In a low server case the mainboard hangs only 4 mm above a bare steel floor, and its solder joints point down. The floor under it needs insulation. Millimetres from the board's rear left mounting hole, right and forward positive.
- Board: from -16.5 to 288.3 across, from -10.2 to 233.7 forward.
- Flat floor free from -19.3 to 298.7 across, and from -12.2 to 236 forward.
- Round posts, 5.4 across: (0, 0), (124.46, 0), (281.94, 22.86), and at 0, 124.46 and 281.94 across in the rows 154.94 and 227.33.
- Hexagon posts, 5.5 across flats, turned when removed: (58.42, 154.94), and at 78.74 across in the rows 0, 154.94, 177.8 and 227.33.
- Warm, moving air day and night; it must not lift or feed a fire.
- 3,000 a year.

Every joint under the board should have film below it. The sheet is 307 x 245.5 and reaches about 1 beyond the board on all sides, yet stays on the flat floor.

It is clear polycarbonate of a flame-retardant V0 grade, 0.25 thick. That takes little of the 4 under the board. Adhesive on one side keeps the air from lifting it.

The nine holes for round posts are 7 across, and the five for hexagon posts are 8. The round posts have 0.8 to spare all round, so a large sheet laid by hand can lie that far off. A hexagon of 5.5 measures 6.35 over its corners. In a hole of 7 it would have only 0.3, and about 0.5 of film would then be in the way of its corners. A hole of 8 gives it 0.8 too, so it still turns freely. The second hole size is only another punch in the tool.

The sheet alone would leave gaps in the insulation. A hexagon post comes out where the board has no hole for it, and bare steel then shows through the film under possible joints. Five self-adhesive dots of the same film, 14 across, are therefore packed with each case, to be stuck over the holes of removed posts. They lap 3 onto the film all round a hole of 8. The dots are plain discs cut from the same roll, a piece of their own, so the model shows only the sheet.

A steel-rule die cuts outline and holes in one stroke from self-adhesive roll. The corners are rounded by 0.5.

The model, in CadQuery:

```python
"""Insulating film. x runs right from the case's middle, y back from its front face, z up from the floor that the film sticks to.

The board's rear left mounting hole is at (ATX_X, ATX_Y); the brief's forward is -y.
"""

import cadquery as cq

CORNER = 0.5
REAR_Y = 408
ATX_X, ATX_Y = -193.7, REAR_Y - 12.27
ATX_HOLES = [(0, 0), (124.46, 0), (281.94, 22.86), *[(x, y) for y in (154.94, 227.33) for x in (0, 124.46, 281.94)]]
SPARE_HOLES = [(58.42, 154.94), *[(78.74, y) for y in (0, 154.94, 177.8, 227.33)]]
FILM, FILM_T, FILM_HOLE = (ATX_X - 17.5, ATX_X + 289.5, ATX_Y - 234.5, ATX_Y + 11), 0.25, 7  # clear insulation under the low board
HEX_HOLE = 8  # hexagon posts still turn if the sheet lies 0.8 off; loose dots, 14 across, cover the holes of removed ones
STANDOFFS, SPARE_POSTS = ([(ATX_X + x, ATX_Y - y) for x, y in places] for places in (ATX_HOLES, SPARE_HOLES))

x0, x1, y0, y1 = FILM

holes = cq.Workplane("XY").pushPoints(STANDOFFS).circle(FILM_HOLE / 2).extrude(FILM_T)
hex_holes = cq.Workplane("XY").pushPoints(SPARE_POSTS).circle(HEX_HOLE / 2).extrude(FILM_T)

film = (
    cq.Workplane("XY", origin=(x0, y0, 0))
    .rect(x1 - x0, y1 - y0, centered=False)
    .extrude(FILM_T)
    .edges("|Z")
    .fillet(CORNER)
    .cut(holes)
    .cut(hex_holes)
)

result = film
```
